Cameras on a bench machine are focused by hand through rack-and-pinion slides. Each slide needs something to turn, 150 a year in all.

- It goes on the pinion's shaft end, 6 mm across and 9 mm long, which stands on a 10 mm shoulder.
- The pinion's pitch diameter is 8.5 mm, so one turn moves the slide 26.7 mm.
- Lifting a camera takes up to 0.1 N m with friction.
- It must not slip on the shaft, and must come off for service.
- Fingers set it to about 0.2 mm of slide, often with gloves on.

Diameter is a trade between feel and bulk. At 22 mm the rim moves 11/4.25 = 2.6 times as far as the slide, so 0.2 mm of focus is about 0.5 mm at the fingertips. The 0.1 N m then takes 9 N at the rim.

The knob is turned from 6061 bar, 12 mm long, with 1 mm chamfers at both ends for the fingers. A 6 mm blind bore goes in 9.5 mm, half a millimetre deeper than the shaft end, so the knob seats on the shoulder and not on the bore's floor. The closed face keeps 2.5 mm of metal.

An M3 thread runs in from the rim, 4.5 mm from the shaft side, for a set screw that grips the middle of the shaft end. It holds the knob and lets it off again with one key. The only machining after the lathe is that cross hole.

The model, in FreeCAD:

```python
"""Knob."""

import FreeCAD as App
import Part
from FreeCAD import Vector

PINION_SPIGOT = 6
PINION_SPIGOT_LONG = 9
KNOB_D = 22
KNOB_LONG = 12
KNOB_EDGE = 1
UP = Vector(0, 0, 1)
LEFT = Vector(-1, 0, 0)


def spotface(shape, point, way, d, depth):
    return shape.cut(Part.makeCylinder(d / 2, depth, point, way))


def tap(shape, point, way, m, depth):
    return shape.cut(Part.makeCylinder(m / 2, depth, point, way))


knob = Part.makeCylinder(KNOB_D / 2, KNOB_LONG)
knob = knob.makeChamfer(KNOB_EDGE, [e for e in knob.Edges if isinstance(e.Curve, Part.Circle)])
knob = spotface(knob, Vector(0, 0, 0), UP, PINION_SPIGOT, PINION_SPIGOT_LONG + 0.5)
knob = tap(knob, Vector(KNOB_D / 2, 0, PINION_SPIGOT_LONG / 2), LEFT, 3, (KNOB_D - PINION_SPIGOT) / 2 + 0.5)

result = knob
Part.show(result)
```
